The boards of an underwater robot, about 0.3 kg in all, need a removable floor in its dry hull. From the hull's centre, x forward: it rests on a ledge from x = -156.5 to -137.5 and a rib from 36 to 51, with M3 threads at x = -141.5 and 43.5, y = ±72. Battery straps share the rib, with M3 screws at (45.5, ±50). A pillar on the stern wall, about 70 mm wide at its foot, reaches x = -144.5. Cables rise at y = ±94.

M3 pillars carry a drive board at x = -131 and -31, y = 0 and ±70, and a connector at (-12.5, -64) and (28.5, -64). M2.5 pillars carry a computer at x = -18.5 and 30.5, y = -39 and 19. One is made a year.

A flat sheet that insulates is all this takes, so it is laser-cut from 3 mm white acrylic, with every hole in the same pass. Bare aluminium under live boards would invite a short.

It runs from x = -153 to 51, so both ends lie on their seats and 173.5 mm spans free. Under 3 N the sheet sags about 0.2 mm, so it needs no ribs.

The width of 160 mm takes in the outer row of pillars at y = ±70 and leaves 14 mm to the middle of the rising cables. A notch 84 mm wide and 12 mm deep clears the stern pillar by 3.5 mm.

The holes are 3.4 mm for M3 and 2.9 mm for M2.5. All the board pillars stand over the free span, so their screw heads hang below the sheet without touching ledge or rib. Only the tray's own screws and the two strap screws go on into the hull.

CAD program (build123d, mm):

```python
"""Tray."""

from build123d import *

CLEAR = {2.5: 2.9, 3: 3.4, 4: 4.5, 5: 5.5}
HULL_L = 320
WALL = 3.5
SILL_W = 19
SILL_HOLE_IN = 15  # from the end walls, so that a drill's holder passes them
PILLAR_W, PILLAR_D, PILLAR_R = 36, 12, 12  # thickens the stern wall behind the tail
BAY_END = HULL_L / 2 - WALL - SILL_W
HATCH_R = 5
CAP_AF = 62
MOUNT_BAR_T = 5
BAR_FACE = CAP_AF / 2 + MOUNT_BAR_T
BEAM_W = 15
BEAM_X = BAR_FACE + BEAM_W / 2
CLAMP_Y = 50
TRAY_BACK, TRAY_W, TRAY_T, TRAY_SCREW_Y = -153, 160, 3, 72
BOARD_X = -81
BOARD_L = 110
BOARD_W = 150
BOARD_INSET = 5
BOARD_HOLES = [(s * (BOARD_L / 2 - BOARD_INSET), k * (BOARD_W / 2 - BOARD_INSET)) for s in (-1, 1) for k in (-1, 0, 1)]
COMPUTER_X = 6
COMPUTER_HOLES = [(x, y) for x in (-24.5, 24.5) for y in (-39, 19)]  # Raspberry Pi, 58 x 49
HARNESS_AT = (8, -64)
HARNESS_PITCH = 41
SIDES = (1, -1)  # port, starboard
SILL_SCREW_X = HULL_L / 2 - WALL - SILL_HOLE_IN
TRAY_SCREWS = [(x, s * TRAY_SCREW_Y) for x in (-SILL_SCREW_X, BEAM_X) for s in SIDES]
CLAMP_XS = (BEAM_X + 2, SILL_SCREW_X)
CLAMP_SCREWS = [(x, s * CLAMP_Y) for s in SIDES for x in CLAMP_XS]
BAYS = ((-BAY_END, BEAM_X - BEAM_W / 2), (BEAM_X + BEAM_W / 2, BAY_END))
BOARD_POSTS = [(BOARD_X + x, y) for x, y in BOARD_HOLES]
COMPUTER_POSTS = [(COMPUTER_X + x, y) for x, y in COMPUTER_HOLES]
HARNESS_POSTS = [(HARNESS_AT[0] + e * HARNESS_PITCH / 2, HARNESS_AT[1]) for e in (-1, 1)]

with BuildPart() as tray:
    with BuildSketch():
        with Locations(((TRAY_BACK + BAYS[1][0]) / 2, 0)):
            RectangleRounded(BAYS[1][0] - TRAY_BACK, TRAY_W, HATCH_R)
        with Locations((TRAY_BACK, 0)):  # clears the pillar
            RectangleRounded(2 * PILLAR_D, PILLAR_W + 4 * PILLAR_R, HATCH_R, mode=Mode.SUBTRACT)
        with Locations(*TRAY_SCREWS, *CLAMP_SCREWS[::2], *BOARD_POSTS, *HARNESS_POSTS):
            Circle(CLEAR[3] / 2, mode=Mode.SUBTRACT)
        with Locations(*COMPUTER_POSTS):
            Circle(CLEAR[2.5] / 2, mode=Mode.SUBTRACT)
    extrude(amount=TRAY_T)

result = tray.part
```
